Paint and air lines leave a robot's hollow wrist through its tool flange. Behind them the wrist is kept slightly above booth pressure, so the exit must be shut round every line.

From the flange's axis: the recess is 76 across. At its back is a ledge with a 70 opening. In front comes the spigot of the gun's adapter, with a 50 bore, and 5 mm remains between spigot and ledge.

Lines, by outside diameter and position (x, y):

- paint, 6 mm, at (10, 0)
- atomising air, 8 mm, at (0, 0)
- fan air, 6 mm, at (−3, 10)
- trigger air, 6 mm, at (−3, −10)
- earth wire, 5 mm, at (−9, 0)

Solvent and paint will touch the seal. The lines turn with the flange but may be tugged. 150 a year.

One flat disc can seal in both places: at its rim and round the lines in its middle. I cut it from 6 mm sheet. The adapter's spigot leaves 5 mm, so the rim is squeezed by a sixth when the adapter is screwed on, and needs no separate ring or clamp.

The material is FKM because aromatic solvents would swell a cheaper rubber until the holes let go. Ketones and esters swell FKM too, so it must be tested in the booth's own solvents.

The disc is 75 mm across, which drops into the 76 mm recess and gives the squeezed rim somewhere to spread. Each hole is 0.2 mm smaller than its line: 5.8, 7.8 and 4.8 mm. That is enough to close round it, while a fitter can still pull the line through by hand. A tug can do the same, so the disc alone does not hold the lines. With a modulus near 5 MPa it presses on a 6 mm line with 5 / 1.5 × 0.2 / 5.8 = 0.115 MPa, which over π × 6 × 6 = 113 mm² makes 13 N, and friction holds about that at most. Before the robot runs, each line must also be clamped to the gun's bracket, in front of the seal, in a saddle of its own size. I ask the bracket's designer for these five saddles: one of 5 mm, three of 6 mm and one of 8 mm. The bracket's face lies 36 mm from the flange's axis, on the earth wire's side. Atomising air and paint leave the seal 36 and 36 + 10 = 46 mm from that face, so their saddles stand on spacers and spare them a sharp bend. The disc stays as it is. The thinnest web, between atomising air and earth wire, is 9 − 3.9 − 2.4 = 2.7 mm.

The model, in build123d:

```python
"""Hose seal. Shuts the wrist's bore against the purge pressure and closes round the hoses, which must be clamped in front of it; the adapter's spigot squeezes its rim by a sixth"""

from collections import namedtuple
from build123d import *

TOOL_PILOT = 76
GUN_LINES = ((6, (10, 0)), (8, (0, 0)), (6, (-3, 10)), (6, (-3, -10)), (5, (-9, 0)))  # diameter and place of paint, atomising, fan and trigger air, and the earth wire
HOSE_SEAL_T = 6
PITCH = {3: 0.5, 4: 0.7, 5: 0.8, 6: 1, 8: 1.25, 10: 1.5, 12: 1.75, 16: 2, 20: 2.5}
TAP_DRILL = {3: 2.5, 4: 3.3, 5: 4.2, 6: 5, 8: 6.8, 10: 8.5, 12: 10.2, 16: 14, 20: 17.5}
HERE = Location()


def lift(z):
    return Pos(0, 0, z)


def outline(points):
    """A sketch through points (x, y); a third number rounds that corner."""
    with BuildSketch() as sketch:
        Polygon(*(p[:2] for p in points), align=None)
        for x, y, radius in (p for p in points if len(p) > 2):
            fillet(sketch.vertices().sort_by_distance((x, y, 0))[0], radius)
    return sketch.sketch


def half(profile, at=HERE):
    """The sketch that is revolved for a turned profile."""
    return outline(profile).face().moved(at * Rot(90, 0, 0))


def raise_(sketch, low, high, at=HERE, mode=Mode.ADD, taper=0):
    """Extrudes a flat sketch from one height of a place to another."""
    extrude(sketch.moved(at * lift(low)), high - low, dir=Plane(at).z_dir, taper=taper, mode=mode)


def oblong(width, height, radius=0, grow=0):
    with BuildSketch() as sketch:
        if radius + grow:
            RectangleRounded(width + 2 * grow, height + 2 * grow, radius + grow)
        else:
            Rectangle(width, height)
    return sketch.sketch


def disc(d, spots=((0, 0),)):
    with BuildSketch() as sketch:
        with Locations(*spots):
            Circle(d / 2)
    return sketch.sketch


Holes = namedtuple("Holes", "kind at d depth through seat above lead core pitch", defaults=(True, None, 0, 0, 0, 0))  # above: stock on the face; core: the cast hole; pitch: of a fine thread


def on(face, spots):
    return tuple(face * (spot if isinstance(spot, Location) else Pos(*spot)) for spot in spots)


def drilled(face, spots, d, depth, through=True, above=0):
    return Holes("drilled", on(face, spots), d, depth, through, above=above)


def tap_depth(holes):
    return holes.depth + 3 * PITCH[holes.d]


def cut(*patterns):
    """Cuts patterns of holes and faces out of the piece that is being built."""
    for holes in patterns:
        low = -holes.depth - (0.4 if holes.through else 0)
        if isinstance(holes.d, tuple):
            tool = Solid.extrude(oblong(*holes.d).face().moved(lift(low)), (0, 0, holes.above - low))
        else:
            r = holes.d / 2
            if holes.kind == "sunk":
                mouth = [(holes.seat[0] / 2 + 0.2, 0.2), (r, r - holes.seat[0] / 2)]
            elif holes.seat:
                mouth = [(holes.seat[0] / 2, holes.above), (holes.seat[0] / 2, -holes.seat[1]), (r, -holes.seat[1])]
            elif holes.lead:
                mouth = [(r, holes.above), (r, 0)] * bool(holes.above) + [(r + holes.lead, 0), (r, -holes.lead)]
            else:
                mouth = [(r, holes.above or 0.2)]
            floor = [(r, low)]
            if holes.kind == "tapped" and not holes.through:
                floor += [(TAP_DRILL[holes.d] / 2, low), (TAP_DRILL[holes.d] / 2, -tap_depth(holes))]
            if holes.kind == "reamed" and not holes.through:
                floor += [(r - 0.125, low), (r - 0.125, low - 1)]
            tool = Solid.revolve(half([(0, mouth[0][1]), *mouth, *floor, (0, floor[-1][1])]), 360, Axis.Z)
        add([tool.moved(at) for at in holes.at], mode=Mode.SUBTRACT)


Plate = namedtuple("Plate", "shape thickness holes window low", defaults=((), None, 0))
HOSE_SEAL = Plate(disc(TOOL_PILOT - 1), HOSE_SEAL_T, tuple(drilled(lift(HOSE_SEAL_T), [spot], d - 0.2, HOSE_SEAL_T) for d, spot in GUN_LINES))
plate = HOSE_SEAL

with BuildPart() as part:
    raise_(plate.shape, 0, plate.thickness, lift(plate.low))
    if plate.window:
        raise_(plate.window, 0, plate.thickness, lift(plate.low), Mode.SUBTRACT)
    cut(*plate.holes)

result = part.part
```
